Operators watch a laser cutter's heads through a hinged lid over the front of its moving bridge, and lift it 98 degrees by hand to reach them; complete, it may weigh about 6 kg, and 120 are made a year. From the hinge line, three friction hinges at the centre and 650 mm to each side offer a face 2 mm ahead with M4 threads 48 mm apart, 17 mm below; the surrounding roof is 5 mm below, the next cover starts 293 mm ahead, and the end walls stand 788 mm to each side with rubber buffers 260 mm ahead that reach 20 mm inward, their tops 27 mm below. The heads travel 180 mm ahead of the line, two tinted panes of 97 x 605 x 3 mm are taped underneath, centred 161 mm ahead and 350 mm to each side, and a switch-magnet tab is welded on at the left end.

A flat sheet 1,570 mm long would flap, so all four edges fold down 22 mm into a shallow tray. The same depth makes the side edges land exactly on the buffers: 5 + 22 = 27 mm below the hinge line. The rear fold gives the hinges their face, with six 4.5 mm holes.

The material is 1.5 mm DC01. The sheet reaches 290 mm ahead, which leaves 3 mm to the next cover and 3 mm at each end wall.

Two windows, 67 mm deep and 545 mm long, span 127.5 to 194.5 mm from the hinge, so the heads pass beneath them at 180 mm. They are slanted parallelograms with 8 mm corners, and the panes overlap them by 15 mm all round for the tape. Steel remains between the windows and keeps the middle stiff. The blank is laser-cut, its edges are brushed round for the hand, and it is folded and powder-coated.

The part in build123d (millimetres):

```python
"""Hood. Drawn shut, about its hinge line."""

import math
from itertools import pairwise
from build123d import *

COVER = 1.5
BEND_RADIUS = 2
CLEAR = {3: 3.4, 4: 4.5, 5: 5.5, 6: 6.6, 8: 9}
BAY_HALF = 786
HINGE_RISE = 5
HINGES_Y = (-650, 0, 650)
HINGE_SCREWS = (-24, 24)
HINGE_MOVING = 17
LID_GAP = 2
HOOD_LONG = 290
LID_FLANGE = 22
WINDOW, WINDOW_SKEW, WINDOW_U, WINDOWS_Y = (545, 67), 30, 161, (-350, 350)
ADD, CUT = Mode.ADD, Mode.SUBTRACT
UP = (0, 0, 1)
DOWN = (0, 0, -1)
ACROSS = {"x": Plane.YZ, "y": Plane.XZ, "z": Plane.XY}


def about(size, middle=0):
    return middle - size / 2, middle + size / 2


def outline(*corners):
    """A polygon; a third number rounds that corner."""
    points = [c[:2] for c in corners]
    area = sum(a[0] * b[1] - a[1] * b[0] for a, b in pairwise(points + points[:1]))
    with BuildSketch() as sketch:
        Polygon(*(points if area > 0 else points[::-1]), align=None)
        for corner in corners:
            if len(corner) == 3:
                fillet(sketch.vertices().sort_by_distance((*corner[:2], 0))[0], corner[2])
    return sketch.sketch


def rectangles(centres, wide, high, radius=0):
    with BuildSketch() as sketch:
        with Locations(*centres):
            RectangleRounded(wide, high, radius) if radius else Rectangle(wide, high)
    return sketch.sketch


def window(across, up, radius=0):
    return rectangles([(sum(across) / 2, sum(up) / 2)], abs(across[1] - across[0]), abs(up[1] - up[0]), radius)


def circles(centres, d):
    with BuildSketch() as sketch:
        with Locations(*centres):
            Circle(d / 2)
    return sketch.sketch


def air_bend(t):
    """The outside radius that the brake gives a sheet."""
    return t + max(t, BEND_RADIUS)


def faces_of_sheet(path, t):
    """Both faces of a folded sheet that lies to the left of a path. A third number gives a bend a wider outside radius."""
    points = [Vector(*p[:2]) for p in path]
    ways = [(b - a).normalized() for a, b in pairwise(points)]
    right, left = [], []
    for k, point in enumerate(points):
        before, after = ways[max(k - 1, 0)], ways[min(k, len(ways) - 1)]
        other = point + Vector(-before.Y - after.Y, before.X + after.X) * (t / (1 + before.dot(after)))
        outside, turn = path[k][2] if len(path[k]) == 3 else air_bend(t), before.cross(after).Z
        radii = ((), ()) if abs(turn) < 1e-9 else ((outside,), (outside - t,))[::1 if turn > 0 else -1]
        right.append((point.X, point.Y, *radii[0]))
        left.append((other.X, other.Y, *radii[1]))
    return right, left


def folded(path, t):
    right, left = faces_of_sheet(path, t)
    return outline(*right, *left[::-1])


def prism(axis, sketch, span, mode=ADD):
    """Extrudes a sketch, drawn on the other two axes, over a span of this one."""
    low, high = sorted(span)
    plane = ACROSS[axis].offset(-high if axis == "y" else low)
    extrude(plane * sketch, amount=high - low, dir=plane.z_dir, mode=mode)


def holes(axis, centres, d, span):
    prism(axis, circles(centres, d), span, CUT)


def flange(start, end, up, height, t, trim=(0, 0), angle=90):
    """Folds an edge of a sheet toward up. The edge runs on the outer face, with the sheet on its left as seen from up."""
    start, way = Vector(start), Vector(end) - Vector(start)
    plane = Plane(start, x_dir=Vector(up).cross(way), z_dir=way)
    setback, tip = air_bend(t) * math.tan(math.radians(angle / 2)), Vector(-height, 0).rotate(Axis.Z, -angle)
    extrude(plane * window((0, setback), (0, t)), amount=way.length, mode=CUT)
    extrude(plane.offset(trim[0]) * folded([(tip.X, tip.Y), (0, 0), (setback + 0.2, 0)], t), amount=way.length - sum(trim))


def pan(corners, face, depth, t, plain=()):
    """A sheet with its outer face at z = face and its edges folded by depth, all but the plain ones. Corners run anticlockwise."""
    prism("z", outline(*corners), (face, face + math.copysign(t, depth)))
    for k, edge in enumerate(pairwise([*corners, corners[0]])):
        if k not in plain:
            start, end = [(*c[:2], face) for c in edge][::1 if depth > 0 else -1]
            flange(start, end, UP if depth > 0 else DOWN, abs(depth), t, (air_bend(t) + 0.5,) * 2)


def corners_of(across, up):
    return [(across[0], up[0]), (across[1], up[0]), (across[1], up[1]), (across[0], up[1])]


(rear, front), lean = about(WINDOW[1], WINDOW_U), WINDOW_SKEW / 2
with BuildPart() as part:
    pan(corners_of((LID_GAP, HOOD_LONG), about(2 * BAY_HALF - 2)), -HINGE_RISE, -LID_FLANGE, COVER)
    for y in WINDOWS_Y:
        near, far = about(WINDOW[0], y)
        prism("z", outline((rear, near + lean, 8), (front, near - lean, 8), (front, far - lean, 8), (rear, far + lean, 8)), (0, -LID_FLANGE), CUT)
    holes("x", [(y + dy, -HINGE_MOVING) for y in HINGES_Y for dy in HINGE_SCREWS], CLEAR[4], (LID_GAP, LID_GAP + COVER))

result = part.part
```
